Three rollers on one side of a linear carriage sit at fixed places and guide it. This part holds one of them; 900 are needed a year.

Heights are from the roller's lower face, upward.
- Roller: bore 12, 19 high. Its hub is 21 across, and the ring outside that turns.
- Spacer ring: 19 to 22.5, bore 12.2, foot 19 across.
- Aluminium carriage from 22.5 up: a Ø12 locating seat 4.5 deep, then an M10 thread to 45.5.
- Below the roller, 6.5 of free height to the beam.
- It is fitted and tightened from below.
- Loads: 1.3 kN sideways at the roller's middle, and 730 N along the axis, acting 24 from it.
- It mustn't work loose.

The pin must place the roller and clamp it as well. A shank of 11.97 mm runs through roller and spacer and 3.5 mm into the carriage's seat, so the seat locates the roller, not the thread. Behind a relief, 13.5 mm of full M10 thread engage in the aluminium.

The loads try to tilt the roller with at most 730 × 24 + 1,300 × 9.5 = 30 Nm, and the 730 N then also pull it away from the spacer. The spacer's foot stays closed if the clamping force exceeds 8.9 + 0.7 = 9.6 kN. A torque wrench can leave the force 30% off, so the pin is tightened to 15 kN, of which at least 10.5 kN are sure. The relief of 7.8 mm then carries 314 MPa, or 408 MPa at 30% over, which quenched and tempered 42CrMo4 bears well.

The head is an 18 mm hexagon, 20.8 across its corners, so it stays inside the 21 mm hub and clear of the turning ring. At 4 mm high it leaves 2.5 mm above the beam. Turning from hexagon bar gives the head without milling. Zinc plating keeps off rust, and thread locker secures the pin.

The model, in OpenSCAD:

```openscad
// Fixed pin.

$fn = 96;

LEAD_IN = 0.5;
SLIP = 0.03;  // off the shaft of a locating fit
ROLLER_BORE = 12;
PIN_AF = 18;
PIN_HEAD = 4;
PIN_THREAD = 10;
PIN_RELIEF_D = 7.8;
PIN_RELIEF_W = 2.5;
FIXED_PIN_SHANK = 26;
FIXED_PIN_L = 43;
eps = 0.01;

// Lies under z = 0.
module pin_head() {
    translate([0, 0, -PIN_HEAD])
        cylinder(r = PIN_AF / 2 / cos(30), h = PIN_HEAD, $fn = 6);
}

// Relief and thread of a roller pin, as [radius, z].
function threaded_end(shank, length) =
    let (thread = PIN_THREAD / 2, relief = PIN_RELIEF_D / 2)
    [
        [relief, shank],
        [relief, shank + PIN_RELIEF_W],
        [thread, shank + PIN_RELIEF_W],
        [thread, length - 1],
        [thread - 1, length],
        [0, length]
    ];

r = (ROLLER_BORE - SLIP) / 2;
shank = FIXED_PIN_SHANK;

union() {
    pin_head();
    rotate_extrude()
        polygon(concat(
            [[0, -eps], [r, -eps], [r, shank - LEAD_IN], [r - LEAD_IN, shank]],
            threaded_end(shank, FIXED_PIN_L)
        ));
}
```
